Design the piece that keeps a robot vacuum's sliding bumper on its chassis. It moves with the bumper: 4 rearward, 2.5 to each side. Datum: body centre, floor z = 0, front -y.

- Bumper: underside z 18.7, outer radius 165, wall 2.5, ending at y -4. It has 2.1 pilot holes at (±74.8, -140.7) and (±158.7, -15.3).
- Chassis flange: z 16 to 18.5. Below it the belly wall has radius 148.5. The flange's outer edge is an arc of radius 162.2 on each side: about (-2.5, 4) on the right, about (2.5, 4) on the left.
- The flange is open round the front holes, 14 wide, from 4.5 ahead to 8.5 behind. At the side holes the opening ends at y -7.0, which should stop the travel.
- Ahead of each side hole the opening ends in a V with 35-degree flanks, apex (±153.1, -25.0). It must centre the bumper, and turn a side hit into rearward motion.

Someone may lift the robot by the bumper: 25 N. Stay 12 off the floor. 100,000 a year.

Two jobs shape this piece: holding the flange from below and guiding the bumper.

It is an ABS moulding with an L section. The flat leg is 2.3 thick, and its top at z 15.8 runs 0.2 under the flange. Its inner radius of 153.5 leaves 5 to the belly wall, so 1 remains after a straight push, and 0.2 to 0.3 when the bumper is also pushed fully aside. The upright leg closes the gap to the bumper's edge, 0.2 inside its face.

Four bosses of about 8.4 rise through the flange's openings to the bumper. Screws pass up through them, with heads sunk in wells 2.7 deep. The side bosses meet the ends of their openings after 4 of travel.

From each side boss a feeler with a 1.2 radius tip reaches forward into the V. A side shift of 2.5 makes it climb 2.5 x tan 35 = 1.75, and the bumper moves back by as much.

The underside is 13.5 above the floor. The strip's ends lean 3 degrees where the mould shuts.

The part in FreeCAD (millimetres):

```python
"""Bumper strip."""

from math import cos, radians, sin, tan

import FreeCAD as App
import Part
from FreeCAD import Vector

WALL = 2.5
LOW_DRAFT = 0.5
SHUT_OFF = 3
CLEAR = 3
SIDES = (1, -1)                                          # right, left
FLANGE_Z = 16
FLANGE_TOP = FLANGE_Z + WALL
BUMPER_R = 165
BUMPER_Z = 18.7
BUMPER_END_Y = -4
STRIP_Z = 13.5
STRIP_R = 153.5
BUMPER_BOSS_R = 159.4
BUMPER_BOSS_ANGLES = (28, -28, 84.5, -84.5)
STRIP_BOSS_D = 8.4
FEELER_AT = (153.1, -23.5)
FEELER_R = 1.2

UP = Vector(0, 0, 1)


def around(radius, angle):
    """The point at that radius, so many degrees from straight ahead."""
    return radius * sin(radians(angle)), -radius * cos(radians(angle))


def lean(height, draft=LOW_DRAFT):
    return abs(height) * tan(radians(draft))


BUMPER_BOSSES = [around(BUMPER_BOSS_R, a) for a in BUMPER_BOSS_ANGLES]


def polygon(points):
    return Part.Face(Part.makePolygon([*points, points[0]]))


def post(angle, z0, z1, d, draft=LOW_DRAFT):
    """A round boss from its root z0 to its free end z1, where it is d across. Its seam faces outwards, into the wall."""
    cone = Part.makeCone(d / 2 + lean(z1 - z0, draft), d / 2, z1 - z0, Vector(BUMPER_BOSS_R, 0, z0))
    return cone.rotated(Vector(0, 0, 0), UP, angle - 90)


def holes(at, mouth, bottom, d):
    """Straight holes."""
    return [Part.makeCylinder(d / 2, bottom - mouth, Vector(x, y, mouth)) for x, y in at]


def slot(a, b, r, height):
    """An upright slot-shaped bar, with its round ends about a and b."""
    along = (b - a).normalize() * r
    aside = UP.cross(along)
    outline = Part.Wire([
        Part.makeLine(a - aside, b - aside),
        Part.Arc(b - aside, b + along, b + aside).toShape(),
        Part.makeLine(b + aside, a + aside),
        Part.Arc(a + aside, a - along, a - aside).toShape(),
    ])
    return Part.Face(outline).extrude(UP * height)


def behind_strip():
    """The strip's ends lean, as the mould shuts across them."""
    return [(BUMPER_END_Y + 0.1 - lean(BUMPER_Z, SHUT_OFF), 0), (BUMPER_END_Y + 0.1, BUMPER_Z), (200, BUMPER_Z), (200, 0)]


inside, floor = BUMPER_R - WALL, FLANGE_Z - 0.2
profile = [(STRIP_R, STRIP_Z), (BUMPER_R - 0.9, STRIP_Z), (BUMPER_R - 0.3, STRIP_Z + 0.6), (BUMPER_R - 0.2, BUMPER_Z), (inside, BUMPER_Z), (inside - 0.1, floor), (STRIP_R, floor)]
strip = polygon([Vector(r, 0, z) for r, z in profile]).revolve(Vector(0, 0, 0), UP, 360)
strip = strip.cut(polygon([Vector(-200, y, z) for y, z in behind_strip()]).extrude(Vector(400, 0, 0)))

bosses = [post(a, floor, BUMPER_Z, STRIP_BOSS_D - 0.05) for a in BUMPER_BOSS_ANGLES]
strip = strip.multiFuse(bosses).removeSplitter()

# feelers, which ride on the chassis' ramps
feelers = []
for (x, y), side in zip(BUMPER_BOSSES[2:], SIDES):
    tip = Vector(side * FEELER_AT[0], FEELER_AT[1], floor)
    feelers.append(slot(tip, Vector(x, y, floor), FEELER_R, FLANGE_TOP - floor))
strip = strip.multiFuse(feelers).removeSplitter()

for hole in holes(BUMPER_BOSSES, STRIP_Z, BUMPER_Z - WALL, 5.6) + holes(BUMPER_BOSSES, STRIP_Z, BUMPER_Z, CLEAR):
    strip = strip.cut(hole)

result = strip.removeSplitter()
Part.show(result)
```
